This is the base of a small robot sweeper, 100,000 a year, which carries every other unit and fits inside a shell of 110.3 mm inner radius, with its underside 4 mm off the floor. From the body's centre at floor level, x forward, it takes shell screws at radius 100 (30, 105, 146, 214, 255, 330°; z 40), the drive unit at (53, ±24) and (90, ±18), z 33, the fan cover at (-93, ±36) and (-37, ±36), z 35.5, the board at (±13, 47) and (±13, 98), z 34, a 34 mm turret turning at x 61, a cell 18.4 × 68 along x at y 66, a 47 mm wide drawer sliding in from the rear to x 14, and two 24 × 8 mm wheels on 2 mm pins at (-52, ±53), z 12. A hand on top makes the drive unit push up with 46 N and each wheel with 27 N, and dust enters through a 60 mm slot at x 21. The base also takes the inlet hood, which clamps a rubber lip, at (18.2, ±36.2), z 13, the front of the fan housing at (2, ±30.5), z 21, a mop plate that floats on two posts at (-51, ±35), and the cell's hatch with its screw at (74, 66), and it leaves room at the rear for the shell's 77 mm wide air grille.

So many units on one base call for a single ABS injection moulding in which everything draws along z, so the mould just opens and shuts. The plate is 1.6 mm thick, with a rim up to z 10 and a radius of 109.6 mm, 0.7 inside the shell.

Tall posts, 5 mm at the tip with 2° of draft, take the drive, fan and board, and their screws hold the drive down. They are cored from below to avoid sinks. A channel with a 1.2 mm floor guides the drawer.

The wheel pins slide in sideways and run in the 1.4 mm walls of moulded hoods. Floor load pushes them into the closed end of their slots, at 27/(2 × 2 × 1.4) = 4.8 MPa. Notched ribs beside each hood stop the pins from dropping out.

The turret's well keeps about 1 mm of clearance all round. The cell's bay is an arch open to the underside, with two ribs that stop the cell endways.

The model, in CadQuery:

```python
"""Floor plate."""

import math
import cadquery as cq

WALL, THIN = 1.6, 1.2
DRAFT, SKIN_DRAFT, POST_DRAFT = 0.6, 1.0, 2.0
PLAY = 0.2
RUN_BORE = 2.2
SMALL_PILOT = 1.7
LARGE_CLEAR = 2.9
BOSS_D, PILOT_DEPTH = 5.0, 7.3
SKIRT_Z = 4.0
GRILLE_W = 77.0
TOWER_R, TOWER_ANGLES, TOWER_Z = 100.0, (30, 105, 146, 214, 255, 330), 40.0
PLATE_R, PLATE_Z, RIM_Z = 109.6, SKIRT_Z + WALL, 10.0
LIP_X = 18.2
LIP_T = 1.2
LIP_L = 62.0
SLOT_W, SLOT_L = 5.2, 60.0
SLOT_X = LIP_X + (LIP_T + SLOT_W) / 2
HOOD_BOSSES = ((LIP_X, -36.2), (LIP_X, 36.2))
HOOD_BOSS_Z = 13.0
EXHAUSTS, EXHAUST_R, EXHAUST_ANGLES, EXHAUST_PITCH, EXHAUST_SIZE = 7, 101.0, (115, 224), 3.5, (10.0, 2.4)
IDLE_X = -52.0
IDLE_Y = 53.0
IDLE_D = 24.0
IDLE_HUB = 8.8
IDLE_PIN = 20
IDLE_NOTCH = 2.8  # the pin runs in the hood's walls, clear of the notches in the ribs
BAY_X0, BAY_X1, BAY_Y, BAY_W, BAY_Z, LEDGE = -26.0, 68.0, 66.0, 19.6, 26.4, 1.2
CELL_L = 68.0
CELL_Z = 16.8
CELL_X, POCKET_Z, STOP_RIB = BAY_X1 - 0.5 - CELL_L, 17.5, 3.0
CELL_STOP_X = CELL_X - 0.5
HATCH_SCREW_X, HATCH_EAR_D, HATCH_EAR_Z, TONGUE_W = BAY_X1 + 6, 7.6, 7.6, 7.0
FORK_GAP = 2.8
FORK_D = 2.0
FORK_H = 6.0
PLATE_FORK = (76.0, 36.0)
DRAWER_X = 14.0
TUNNEL_Y = 23.8
TRACK_Z = SKIRT_Z + THIN
ROOF_Z = 21.0
GRIP_X = -96.0
GRIP_W = 38.0
FAN_X = -65.0
VOLUTE_Z = 35.5
HOUSING_EARS = ((2, -30.5), (2, 30.5))
FAN_BOSSES = tuple((x, y) for x in (-28, 28) for y in (-36, 36))
TURRET_X = 61.0
WELL_R = 18.2
TURRET_Z = 20.4
MODULE, PINION_TEETH, WHEEL_TEETH, OUTPUT_TEETH = 0.5, 9, 36, 40
CASE_Z = 33.0
SECOND_X = MODULE * (PINION_TEETH + OUTPUT_TEETH) / 2
FIRST_X = SECOND_X + MODULE * (PINION_TEETH + WHEEL_TEETH) / 2
MOTOR_X = FIRST_X + MODULE * (PINION_TEETH + WHEEL_TEETH) / 2
MOTOR_L = 25.0
MOTOR_FLOAT = 0.4
CASE_FEET = ((-8, -24), (-8, 24), (29, -18), (29, 18))
BOARD_T = 1.6
BOARD_Z = 34.0
BOARD_TOP = BOARD_Z + BOARD_T
BOARD_SCREWS, BOARD_PEGS, BOARD_PEG_D = ((13, 47), (-13, 98)), ((-13, 47), (13, 98)), 2.0
MOP_POSTS = ((-51, -35), (-51, 35))
MOP_SLEEVE_Z = 12.0


def lean(height, draft=DRAFT):
    return abs(height) * math.tan(math.radians(draft))


def polar(r, angle):
    return r * math.cos(math.radians(angle)), r * math.sin(math.radians(angle))


def shifted(places, dx):
    return [(x + dx, y) for x, y in places]


TOWERS = [polar(TOWER_R, a) for a in TOWER_ANGLES]


def placed(solid, places, root, tip):
    """Copies of a solid that stands on the origin, set on the root's level and pointing to the tip."""
    if tip < root:
        solid = solid.rotate((0, 0, 0), (1, 0, 0), 180)
    copies = [solid.moved(cq.Location((x, y, root))) for x, y in places]
    return cq.Workplane(obj=cq.Compound.makeCompound(copies))


def posts(places, root, tip, d, draft=DRAFT):
    """Round bosses or holes along z, d across at the tip and growing toward the root."""
    height = abs(tip - root)
    if draft:
        solid = cq.Solid.makeCone(d / 2 + lean(height, draft), d / 2, height)
    else:
        solid = cq.Solid.makeCylinder(d / 2, height)
    return placed(solid, places, root, tip)


def oblongs(places, dx, dy, root, tip, draft=DRAFT, corner=0.0):
    """Rectangular blocks along z, narrowing from the root to the tip."""
    solid = cq.Workplane().rect(dx, dy).extrude(abs(tip - root), taper=draft)
    if corner:
        solid = solid.edges("|Z").fillet(corner)
    return placed(solid.val(), places, root, tip)


def block(x0, x1, y0, y1, root, tip):
    return oblongs([((x0 + x1) / 2, (y0 + y1) / 2)], abs(x1 - x0), abs(y1 - y0), root, tip)


def pilots(places, mouth, depth, d, draft=DRAFT):
    """Holes for thread-forming screws or pins, d across half way in, each with a lead-in; depth is negative downward."""
    bores = posts(places, mouth, mouth + depth, d - lean(depth, draft), draft)
    return bores.union(posts(places, mouth, mouth + math.copysign(0.3, depth), d, 45))


def fork(at, z, across):
    """Two pegs that hold a pair of wires."""
    offsets = [polar(s * (FORK_GAP + FORK_D) / 2, across) for s in (-1, 1)]
    return posts([(at[0] + dx, at[1] + dy) for dx, dy in offsets], z, z + FORK_H, FORK_D)


def arch(x, y, length, width, top, radius, along):
    """A drafted hood that stands on the underside's level, its roof rounded along X or Y."""
    if along == "Y":
        plane, half, depth, clip = "XZ", length / 2, width, (2 * length, width)
    else:
        plane, half, depth, clip = "YZ", width / 2, length, (length, 2 * width)
    half_top = half - lean(top - SKIRT_Z)
    return (
        cq.Workplane(plane, origin=(x, y, 0))
        .workplane(offset=-depth)
        .polyline([(-half, SKIRT_Z), (half, SKIRT_Z), (half_top, top), (-half_top, top)])
        .close()
        .extrude(2 * depth)
        .edges(f">Z and |{along}")
        .fillet(radius)
        .intersect(oblongs([(x, y)], *clip, SKIRT_Z, top + 1))
    )


def hatch(grow, root, tip):
    ear = HATCH_EAR_D + 2 * grow
    edge = 2 * (LEDGE - PLAY + grow)
    return oblongs(
        [((BAY_X0 + BAY_X1) / 2, BAY_Y)], BAY_X1 - BAY_X0 + edge, BAY_W + edge, root, tip, 0, 1 + grow
    ).union(
        cq.Workplane(origin=(HATCH_SCREW_X - 4, BAY_Y, root)).slot2D(8 + ear, ear).extrude(tip - root)
    )


TALL_POSTS = (
    (shifted(CASE_FEET, TURRET_X), CASE_Z),
    (shifted(FAN_BOSSES, FAN_X), VOLUTE_Z),
    (BOARD_SCREWS + BOARD_PEGS, BOARD_Z),
    (HOUSING_EARS, ROOF_Z),
)
WHEEL_WELL = (IDLE_D + 3, IDLE_HUB + 0.8, IDLE_D + 1.5)
length, width, top = WHEEL_WELL
bay_x, bay_l = (BAY_X0 + BAY_X1) / 2, BAY_X1 - BAY_X0


def underside_rooms():
    """All that is hollowed into the floor plate from below."""
    # Turret well, and the guides of the mop plate
    rooms = (
        posts(MOP_POSTS, SKIRT_Z, MOP_SLEEVE_Z, BOSS_D + 0.6)
        .union(posts(MOP_POSTS, SKIRT_Z, SKIRT_Z + 0.4, BOSS_D + 0.6, 45))
        .union(posts([(TURRET_X, 0)], SKIRT_Z, TURRET_Z, 2 * (WELL_R - lean(TURRET_Z - SKIRT_Z))))
    )
    # Wheel wells with the upper seats of the pins
    seat_z, reach = IDLE_D / 2 - 0.1, width / 2 + 1.5
    for y in (-IDLE_Y, IDLE_Y):
        seat = (
            cq.Workplane("XZ", origin=(IDLE_X, y, seat_z))
            .workplane(offset=-reach)
            .moveTo(-1.25, SKIRT_Z - seat_z)
            .lineTo(1.25, SKIRT_Z - seat_z)
            .lineTo(RUN_BORE / 2, 0)
            .threePointArc((0, RUN_BORE / 2), (-RUN_BORE / 2, 0))
            .close()
            .extrude(2 * reach)
        )
        rooms = rooms.union(arch(IDLE_X, y, length, width, top, 11, "Y")).union(seat)
    # Cell bay with the two ribs that stop the cell, and the hatch's bed
    rooms = rooms.union(arch(bay_x, BAY_Y, bay_l, BAY_W, BAY_Z, 8.5, "X"))
    for s in (-1, 1):
        rooms = rooms.cut(
            block(
                CELL_STOP_X - 1.5, CELL_STOP_X,
                BAY_Y + s * (BAY_W / 2 - STOP_RIB), BAY_Y + s * BAY_W,
                BAY_Z + 1, CELL_Z - 4,
            )
        )
    rooms = rooms.union(hatch(PLAY, SKIRT_Z, PLATE_Z))
    rooms = rooms.union(posts([(HATCH_SCREW_X, BAY_Y)], SKIRT_Z, HATCH_EAR_Z, HATCH_EAR_D, 0))
    # Screw towers and cores of the posts
    rooms = rooms.union(posts(TOWERS, SKIRT_Z, TOWER_Z - WALL, 5.8))
    for places, z in TALL_POSTS:
        rooms = rooms.union(posts(places, SKIRT_Z, z - PILOT_DEPTH - THIN, 2.8, POST_DRAFT))
    return rooms.union(posts(BOARD_PEGS, SKIRT_Z, BOARD_Z - WALL, 2.5, POST_DRAFT))


# Plate with a rim, which stops short of the grille
plate = (
    cq.Workplane(origin=(0, 0, SKIRT_Z))
    .circle(PLATE_R + 1)
    .extrude(RIM_Z - SKIRT_Z)
    .cut(posts([(0, 0)], RIM_Z, PLATE_Z, 2 * (PLATE_R - WALL)))
    .cut(block(-120, -90, -GRILLE_W / 2 - 5, GRILLE_W / 2 + 5, RIM_Z, PLATE_Z))
)

# Channel in which the drawer slides, its floor unbroken but for a finger notch at the rear
mouth = -math.sqrt(PLATE_R**2 - (GRIP_W / 2) ** 2)
ramp = (
    cq.Workplane("XZ")
    .workplane(offset=-(TUNNEL_Y - 0.2))
    .polyline([(mouth - 1, TRACK_Z), (mouth - 1, TRACK_Z - 0.7), (mouth + 1, TRACK_Z - 0.7), (mouth + 5, TRACK_Z)])
    .close()
    .extrude(2 * (TUNNEL_Y - 0.2))
)
plate = (
    plate.union(block(-120, DRAWER_X - 0.1, -TUNNEL_Y - WALL, TUNNEL_Y + WALL, SKIRT_Z, ROOF_Z))
    .cut(block(-130, DRAWER_X + 0.3, -TUNNEL_Y, TUNNEL_Y, ROOF_Z, TRACK_Z))
    .cut(oblongs([(GRIP_X - 14, 0)], 30, GRIP_W, SKIRT_Z, TRACK_Z, 0, 3))
    .cut(ramp)
    .intersect(posts([(0, 0)], 0, 60, 2 * (PLATE_R - lean(60 - SKIRT_Z, SKIN_DRAFT)), SKIN_DRAFT))
)

# Turret well, and a ring that keeps the drive motor from sinking
plate = (
    plate.union(posts([(TURRET_X, 0)], PLATE_Z, TURRET_Z, 2 * (WELL_R + THIN)))
    .union(posts([(TURRET_X + MOTOR_X, 0)], PLATE_Z, CASE_Z - MOTOR_L - MOTOR_FLOAT, 13.2, 0))
    .cut(posts([(TURRET_X + MOTOR_X, 0)], PLATE_Z - 0.4, CASE_Z - MOTOR_L, 10.6, 0))
)

# Wheel hoods, and the ribs that keep the pins from dropping
for y in (-IDLE_Y, IDLE_Y):
    ribs = [(IDLE_X, y + s * (IDLE_PIN / 2 - 1.2)) for s in (-1, 1)]
    plate = plate.union(arch(IDLE_X, y, length + 2.8, width + 2.8, top + 1.4, 12.4, "Y"))
    plate = plate.union(oblongs(ribs, 6, 1.3, PLATE_Z, IDLE_D / 2 + 0.5))
    for rib_x, rib_y in ribs:
        plate = plate.cut(
            cq.Workplane("XZ", origin=(rib_x, rib_y, IDLE_D / 2 + 1))
            .workplane(offset=-1)
            .slot2D(2 + IDLE_NOTCH, IDLE_NOTCH, 90)
            .extrude(2)
        )

# Cell bay
plate = (
    plate.union(arch(bay_x, BAY_Y, bay_l + 2.8, BAY_W + 2.8, BAY_Z + 1.4, 9.9, "X"))
    .union(hatch(PLAY + 1.4, PLATE_Z, PLATE_Z + 1.4))
    .union(posts([(HATCH_SCREW_X, BAY_Y)], PLATE_Z, HATCH_EAR_Z + 1.4, HATCH_EAR_D + 3.1))
    .union(posts([(HATCH_SCREW_X, BAY_Y)], HATCH_EAR_Z, HATCH_EAR_Z + PILOT_DEPTH + THIN, BOSS_D))
)

# Towers and posts
plate = plate.union(posts(TOWERS, PLATE_Z, TOWER_Z + 2, 8.4))
for places, z in TALL_POSTS:
    plate = plate.union(posts(places, PLATE_Z, z, BOSS_D, POST_DRAFT))
plate = (
    plate.union(posts(BOARD_PEGS, BOARD_Z, BOARD_TOP + 0.5, BOARD_PEG_D - 0.2, 2))
    .union(posts(HOOD_BOSSES, PLATE_Z, HOOD_BOSS_Z, BOSS_D))
    .union(posts(MOP_POSTS, PLATE_Z, MOP_SLEEVE_Z, BOSS_D + 0.6 + 2 * THIN))
    .union(fork(PLATE_FORK, PLATE_Z, 90))
    .cut(underside_rooms())
)

# Exhaust slots beside the pad, suction slot and slit for the lip
for first in EXHAUST_ANGLES:
    plate = plate.cut(
        cq.Workplane(origin=(0, 0, SKIRT_Z))
        .polarArray(EXHAUST_R, first, EXHAUST_PITCH, EXHAUSTS, fill=False)
        .slot2D(*EXHAUST_SIZE)
        .extrude(WALL)
    )
plate = plate.cut(oblongs([(SLOT_X - 0.5, 0)], SLOT_W + 1, SLOT_L, SKIRT_Z, PLATE_Z, 0, 1))
plate = plate.cut(oblongs([(LIP_X, 0)], LIP_T + 0.4, LIP_L + 0.4, SKIRT_Z, PLATE_Z, 0))

# Open pocket in which two fingers reach the cell's plug, and the way for the hatch's tongue
plate = plate.cut(
    block(BAY_X0 - 5, CELL_STOP_X - 2.5, BAY_Y - BAY_W / 2 - 3, BAY_Y + BAY_W / 2 + 3, BAY_Z + 2, POCKET_Z)
).cut(
    block(BAY_X0 - 5, BAY_X0 + 1, BAY_Y - TONGUE_W / 2 - 1.2, BAY_Y + TONGUE_W / 2 + 1.2, BAY_Z + 2, PLATE_Z)
)

# Screw holes
plate = plate.cut(posts(TOWERS, TOWER_Z + 2, TOWER_Z, BOSS_D + 0.7, 6))
plate = plate.cut(posts(TOWERS, TOWER_Z - WALL, TOWER_Z, LARGE_CLEAR, 0))
for places, z in TALL_POSTS:
    plate = plate.cut(pilots([p for p in places if p not in BOARD_PEGS], z, -PILOT_DEPTH, SMALL_PILOT))
plate = plate.cut(pilots(HOOD_BOSSES, HOOD_BOSS_Z, PLATE_Z - HOOD_BOSS_Z, SMALL_PILOT))
plate = plate.cut(pilots([(HATCH_SCREW_X, BAY_Y)], HATCH_EAR_Z, PILOT_DEPTH, SMALL_PILOT))

result = plate
```
